Power and signal leads leave a drone's boom tubes at sawn ends that would cut into them. Each aircraft has six such ends, so 150 pieces a year.

The tube is 25 mm outside with a 1.5 mm wall. The leads are at most two of 4.8 mm, one of 4.5 mm and one of 2 mm, and they may lie against one side as they turn out. A speed controller stands 5 mm beyond the tube's end at the tightest place. Clamps with a 25.1 mm bore have to slide off over the tube's end for repairs, with your part still in place. There is no load except the leads' rubbing under motor vibration. Expect rain and 40 °C.

A flanged sleeve covers both the inner edge and most of the sawn face. ASA is soft enough for the leads' jackets and stands the weather. The piece is printed on its flange, so it needs no support.

The sleeve is 21.7 mm outside in a 22 mm bore, which leaves 0.15 mm all round for glue. It goes 8 mm in, with a 0.4 mm chamfer to start it. The bore stays at 19 mm, far more than the leads need, so connectors' contacts can be threaded too.

The flange is 24 mm across, 1 mm less than the tube's outside, so that a clamp slides over it surely. The glue gap lets the sleeve sit 0.15 mm off centre; with a flange of the tube's full 25 mm, tube and flange together would then measure 25.15 mm, 0.05 mm more than the clamp's bore, even before the print's own error. At 24 mm the flange's edge stays at least 0.35 mm inside the tube's outside, and it still covers 1 mm of the 1.5 mm wall. It is 1.5 mm thick and leaves 3.5 mm to the controller. The mouth is bevelled by 1 mm, because that is where the leads bend and rub.

CAD program (CadQuery, mm):

```python
"""Tube bush. Guards the leads at a tube's end; its flange lies on z = 0."""

import cadquery as cq

BOOM_D = 25
BOOM_WALL = 1.5
BUSH_BORE, BUSH_L, BUSH_FLANGE = 19, 8, 1.5  # in the tubes' ends
BUSH_FLANGE_D = 24  # clamps slide over it, even if the bush is glued in off centre

bore, outside = BUSH_BORE / 2, BOOM_D / 2 - BOOM_WALL - 0.15
bush = (
    cq.Workplane("XZ")
    .polyline([
        (bore, -BUSH_L),
        (outside - 0.4, -BUSH_L),
        (outside, 0.4 - BUSH_L),
        (outside, 0),
        (BUSH_FLANGE_D / 2, 0),
        (BUSH_FLANGE_D / 2, BUSH_FLANGE),
        (bore + 1, BUSH_FLANGE),
        (bore, BUSH_FLANGE - 1),
    ])
    .close()
    .revolve(360, (0, 0, 0), (0, 1, 0))
)

result = bush
```
